- Carries the gripper of a 50 kg palletizing arm and turns it ±360° about a vertical axis.
- Datum: tool face, z = 0, with the ISO 9409-1-100-6-M8 pattern; dowel hole at 180°.
- Driven by a reducer's output plate, 86 mm across, face at z = 22. It has M8 threads at radius 22, in pairs 44° apart about 30°, 150° and 270°, and a 10 mm dowel at radius 33, 270°, standing 8 mm out.
- A grease plug at the plate's centre must be reachable with the gripper off.
- The reducer's fixed case, up to 145 mm across, lies between z = 29 and 70 and needs shielding from dust and splashes. The wrist's fixed face is at z = 70, 168 mm across.
- A 22 mm wide zero mark sits at 180°, z = 62, on two M3 screws 14 apart.
- Loads: 490 N down, 385 N m peak torque.
- 300 a year.

One piece has to drive the gripper and shield the reducer, so the flange is a cup, 168 mm across and 68 high, turned from C45. Its 9 mm wall clears the 145 mm case by 2.5 mm and stops 2 mm short of the fixed wrist.

The cup opens upward. Without a drain, splashes that pass the 2 mm gap would stand on its floor at z = 27, and 2 mm of water reaches the case and its seal. So a 6 mm hole leads down through the floor at radius 70, 0°, which a 125 mm gripper plate leaves open.

The floor is 27 mm thick under the tool circle, so the 16 mm deep M8 threads stay blind and let no water in. The heads of the six carrier screws are sunk 8 mm into the floor of the 63 mm recess, clear of the gripper's spigot. A 22 mm centre bore reaches the grease plug.

The 86 mm seat already centres the flange on the plate, with about 0.02 mm of play to each side. A round 10 mm hole would leave the dowel none, and a dowel more than 0.02 mm off its radius would keep the flange from going on. So the dowel enters a slot along the radius, 12 mm long and 10.04 mm wide.

If the screws slipped, the dowel would carry 385 / 0.033 = 11.7 kN. It touches the slot's flat side only along a line, and would dent it. The slot therefore only sets the angle, and the screws must hold the torque: six M8 of class 12.9, tightened to 29 kN each, hold 6 × 29 × 0.15 × 22 = 574 N m by friction.

A flat milled 1.5 mm into the rim seats the zero mark.

The part in build123d (millimetres):

```python
"""Tool flange."""

import math
from typing import NamedTuple
from build123d import *

STOCK = 3  # cuts start at least this far above their level
LEAD = 0.8  # lead-in chamfers
SEAL_LEADS, SEAL_LEAD_ANGLE = (1.5, 2), 30  # DIN 3760's cone where a shaft enters a lip seal: on the radius, to 40 across and above
PLAY = 0.04
DRILL_POINT = 140
PITCH = {3: 0.5, 4: 0.7, 5: 0.8, 6: 1, 8: 1.25, 10: 1.5, 12: 1.75, 16: 2}
CLEAR = {3: 3.4, 4: 4.5, 5: 5.5, 6: 6.6, 8: 9, 10: 11, 12: 13.5, 16: 17.5}
COUNTERBORE = {4: 7.6, 5: 10, 6: 11, 8: 14, 10: 17.5, 12: 20}


def circle_of(across, count, start=0.0):
    return tuple(polar(across / 2, start + 360 * k / count) for k in range(count))


def polar(radius, angle):
    return radius * math.cos(math.radians(angle)), radius * math.sin(math.radians(angle))


def grid_of(us, vs):
    return tuple((u, v) for u in us for v in vs)


def about(centre, spots):
    return tuple((centre[0] + u, centre[1] + v) for u, v in spots)


def groups_of(radius, count, step):
    """Screws over a reducer's three carrier posts."""
    return tuple(polar(radius, post + step * (k - (count - 1) / 2)) for post in POSTS for k in range(count))


POSTS = (30, 150, 270)
RING_PINS = 40
CARRIER_PILOT = 5
PARTITION = 8
PARTITION_GAP = 4
PARTITION_EDGE = 8


class Reducer(NamedTuple):
    """A two-stage cycloidal reducer. Its output face is z = 0."""
    name: str
    ratio: float
    kg: float
    flange: float
    body: float
    carrier: float
    bore: float
    nose: float  # output face to the flange
    rim: float  # the flange's thickness
    length: float
    crank_radius: float
    screw: int
    screws: tuple
    output: tuple  # (thread, places) in the carrier
    dowel: tuple = ()  # clocks the carrier on its link
    port: tuple = ()  # the grease's way through the carrier

    seat = property(lambda r: r.nose + r.rim)
    gear = property(lambda r: round(r.length / 9))
    stack = property(lambda r: r.length - r.gear - 2)
    front = property(lambda r: round(0.36 * r.stack))
    back = property(lambda r: round(0.78 * r.stack))
    disc = property(lambda r: (r.back - r.front - 3) / 2)
    gap = property(lambda r: round((r.body - r.carrier) / 5))
    ball = property(lambda r: 1.75 * r.gap)
    rows = property(lambda r: (-r.front + r.ball / 2 + 1.5, -r.back - r.ball / 2 - 1.5))
    pin_circle = property(lambda r: r.carrier / 2 + r.gap)
    seal = property(lambda r: (r.carrier, 2 * r.pin_circle, round(0.08 * r.stack)))
    throw = property(lambda r: round(r.pin_circle / 72, 1))
    journal = property(lambda r: round(r.carrier / 16))
    cam = property(lambda r: round(r.carrier / 10))
    sun = property(lambda r: r.crank_radius / (1 + (r.ratio - 1) / RING_PINS))
    well = property(lambda r: r.length - r.seat + PARTITION_GAP + PARTITION)  # from the case's seat to the partition's
    partition_screws = property(lambda r: circle_of(r.body - 2 * PARTITION_EDGE, 6))
    partition_seal = property(lambda r: (round(r.body - 35, -1), 3))


FLANGE_REDUCER = Reducer("cycloidal reducer, RV-20E class, 81:1, 167 N m", 81, 4.7, 145, 105, 86, 16.5, 28, 20, 72, 24, 6, circle_of(123, 12, 15), ((8, groups_of(22, 2, 44)),),
                         dowel=(polar(33, 270),))
DOWEL, DOWEL_LENGTH = 10, 30
DOWEL_SLOT = (DOWEL + 2, DOWEL + PLAY)  # length, and width within 0.02, for a dowel beside a pilot
FLANGE_DOWEL_LENGTH, FLANGE_DOWEL_IN = 20, 12  # the flange's dowel, and how deep it sits in the carrier


class Cut(NamedTuple):
    """A milled face, recess or bore that opens toward `way`, `depth` below `level`.
    Spots are the piece's other two coordinates. Size is a diameter, or length and width."""
    name: str
    way: str
    level: float
    spots: tuple
    size: object
    depth: float = 0
    fit: bool = False  # H7, with a lead-in
    over: float = STOCK + 2  # how far metal may stand above the level
    corner: float = 11
    radial: bool = False
    frame: Location = Location()


class Holes(NamedTuple):
    """Drilled holes. Tapped ones have a pitch; `sink` is the depth of a counterbore."""
    name: str
    way: str
    level: float
    spots: tuple
    d: float
    depth: float
    pitch: float = 0
    blind: bool = False
    counterbore: float = 0
    sink: float = 0
    reamed: bool = False
    further: float = 0  # the core hole runs on so far past the thread
    frame: Location = Location()
    point: float = DRILL_POINT
    radial: bool = False

    core = property(lambda h: round(h.d - h.pitch + 0.001, 1) if h.pitch else round(h.d - 0.2, 1) if h.reamed else h.d)
    run_out = property(lambda h: 0 if h.blind or h.further else 2 * h.pitch + 0.5)
    drilled = property(lambda h: h.depth + (h.further or h.blind * (3 * h.pitch + 2 * h.reamed)))


class Sectors(NamedTuple):
    """A milled seat over each of a carrier's posts. The cutter's centre swings `half` degrees each way."""
    name: str
    level: float
    centre: tuple
    inner: float
    outer: float
    half: float
    depth: float
    way: str = "+Z"
    radial: bool = True
    corner: float = 10

    middle = property(lambda s: (s.inner + s.outer) / 2)
    spots = property(lambda s: tuple(polar(s.middle, post) for post in POSTS))
    frame = property(lambda s: Pos(*s.centre))


class DowelSlot(NamedTuple):
    """A slot with a lead-in, along a radius of the pilot at `centre`. The pilot centres the mate, and the slot's flanks clock it by its dowel."""
    way: str
    level: float
    centre: tuple
    spots: tuple
    name: str = "dowel slot"
    size: tuple = DOWEL_SLOT
    depth: float = DOWEL_LENGTH / 2 + 1
    radial: bool = True

    frame = property(lambda s: Pos(*s.centre))


def sector(s, gap=0):
    """One seat's outline about its middle, less a gap all round."""
    with BuildSketch() as outline:
        with BuildLine():
            near, far = [CenterArc((-s.middle, 0), radius, -s.half, 2 * s.half, mode=Mode.PRIVATE) for radius in (s.inner + s.corner, s.outer - s.corner)]
            add([near, far])
            Line(near @ 0, far @ 0)
            Line(near @ 1, far @ 1)
        make_face()
    return grown(outline.sketch, s.corner - gap)


def tapped(name, way, level, spots, thread, depth, blind=True, **more):
    return Holes(name, way, level, spots, thread, depth, PITCH[thread], blind, **more)


def cleared(name, way, level, spots, thread, depth, sink=0):
    return Holes(name, way, level, spots, CLEAR[thread], depth, counterbore=COUNTERBORE[thread] if sink else 0, sink=sink)


def places(feature, sunk=0.0):
    """Where each spot of a feature lies in its piece, with z pointing out of the metal."""
    axis, sign = "XYZ".index(feature.way[1]), 1 if feature.way[0] == "+" else -1
    found = []
    for u, v in feature.spots:
        origin, out = [u, v], [0, 0]
        origin[axis:axis] = [feature.level - sign * sunk]
        out[axis:axis] = [sign]
        along = (u, v, 0) if feature.radial else (0, 1, 0) if axis == 0 else (1, 0, 0)
        found.append(feature.frame * Plane(tuple(origin), along, tuple(out)).location)
    return found


def revolved(profile, rounds=()):
    """A body about z from (radius, z) corners; rounds: (corner's number, radius)."""
    with BuildPart() as body:
        with BuildSketch(Plane.XZ) as section:
            with BuildLine():
                Polyline(*profile, close=True)
            make_face()
            for corner, radius in rounds:
                fillet(section.vertices().sort_by_distance((*profile[corner], 0))[0], radius)
        revolve(axis=Axis.Z)
    return body.part


def hollow_of(f):
    """The metal that one spot of a feature takes away."""
    if isinstance(f, Holes):
        r, core = f.d / 2, f.core / 2
        wall = [(f.counterbore / 2, STOCK), (f.counterbore / 2, -f.sink), (r, -f.sink)] if f.sink else [(r, STOCK)]
        below = [(core, -f.depth), (core, -f.drilled)] if f.drilled > f.depth else []
        point = f.blind * core / math.tan(math.radians(f.point / 2))
        return revolved([(0, STOCK), *wall, (r, -f.depth), *below, (0, -f.drilled - point)])
    if isinstance(f, Sectors):
        with BuildPart() as seat:
            extrude(sector(f), f.depth, both=True)
        return seat.part
    if isinstance(f, DowelSlot):
        with BuildPart() as slot:
            with BuildSketch(Plane.XY.offset(-LEAD)):
                SlotOverall(*[size + 2 * LEAD for size in f.size])
            extrude(amount=LEAD + STOCK)
            chamfer(slot.edges().group_by(Axis.Z)[0], LEAD)
            extrude(slot.faces().sort_by(Axis.Z)[0], f.depth - LEAD)
        return slot.part
    if isinstance(f.size, tuple):
        with BuildPart() as pocket:
            with BuildSketch(Plane.XY.offset(-f.depth)):
                RectangleRounded(*f.size, f.corner)
            extrude(amount=f.depth + f.over)
        return pocket.part
    r = f.size / 2
    mouth = [(r + LEAD, f.over), (r + LEAD, 0), (r, -LEAD)] if f.fit else [(r, f.over)]
    return revolved([(0, f.over), *mouth, (r, -f.depth), (0, -f.depth)])


def machine(*features):
    """Cuts features from the part that is being built."""
    for feature in features:
        hollow = hollow_of(feature)
        add([hollow.moved(place) for place in places(feature)], mode=Mode.SUBTRACT)


def grown(outline, by):
    return Face(outline.faces()[0].outer_wire().offset_2d(by))


DRUM_D = 168
FLANGE_SEAT_Y = -86
TOOL_FACE_Y = -156
FLANGE_OUT_Y = FLANGE_SEAT_Y - FLANGE_REDUCER.seat
MARK_RADIUS = 82.5
MARK_SCREWS = grid_of((-7, 7), (0,))
FLANGE_MARK_Z = 62


def stepped(outside, inside=(), edge=0.5, leads=()):
    """A turned section from (diameter, z0, z1) steps in rising z; the ends and the bore's mouths are chamfered.
    leads: the (diameter, z) corners that enter a lip seal or a bearing, and get a cone."""
    def wall(steps, way):
        corners = []
        for k, (d, z0, z1) in enumerate(steps):
            for z, along, end in ((z0, 1, k == 0), (z1, -1, k == len(steps) - 1)):
                rise = run = edge if end and d else 0
                if (d, z) in leads:
                    rise = SEAL_LEADS[d > 40]
                    run = rise / math.tan(math.radians(SEAL_LEAD_ANGLE))
                corners += [(d / 2 + way * rise, z), (d / 2, z + along * run)][::along] if rise else [(d / 2, z)]
        return corners
    return wall(outside, -1), wall(inside or [(0, outside[0][1], outside[-1][2])], 1)


def turned(section, *features):
    outside, inside = section
    with BuildPart() as piece:
        add(revolved([*outside, *reversed(inside)]))
        machine(*features)
    return piece.part


DRUM_FLOOR, DRUM_HEIGHT, TOOL_RECESS = FLANGE_OUT_Y - TOOL_FACE_Y, FLANGE_SEAT_Y - TOOL_FACE_Y - 2, 6
TOOL_FLANGE = stepped([(DRUM_D, 0, DRUM_HEIGHT)], [(63, 0, TOOL_RECESS), (22, TOOL_RECESS, DRUM_FLOOR), (FLANGE_REDUCER.carrier, DRUM_FLOOR, DRUM_FLOOR + CARRIER_PILOT),
                                                   (FLANGE_REDUCER.flange + 5, DRUM_FLOOR + CARRIER_PILOT, DRUM_HEIGHT)], 1)
TOOL_CARRIER_HOLES = cleared("carrier screws", "-Z", TOOL_RECESS, FLANGE_REDUCER.output[0][1], 8, DRUM_FLOOR - TOOL_RECESS, 8)
TOOL_FLANGE_CUTS = [TOOL_CARRIER_HOLES, tapped("tool screws", "-Z", 0, circle_of(100, 6, 30), 8, 16), Holes("tool dowel", "-Z", 0, ((-50, 0),), 8, 10, blind=True, reamed=True),
                    Cut("zero mark flat", "+Z", DRUM_HEIGHT, ((-MARK_RADIUS - 15, 0),), (30, 70), 12),
                    DowelSlot("+Z", DRUM_FLOOR, (0, 0), FLANGE_REDUCER.dowel, depth=FLANGE_DOWEL_LENGTH - FLANGE_DOWEL_IN + 1),
                    Holes("drain", "-Z", 0, ((70, 0),), 6, DRUM_FLOOR + CARRIER_PILOT)]  # it opens beside a gripper plate of 125
TOOL_MARK_THREADS = tapped("zero mark screws", "-X", -MARK_RADIUS, about((0, FLANGE_MARK_Z), MARK_SCREWS), 3, 9, blind=False)

result = turned(TOOL_FLANGE, *TOOL_FLANGE_CUTS, TOOL_MARK_THREADS)
```
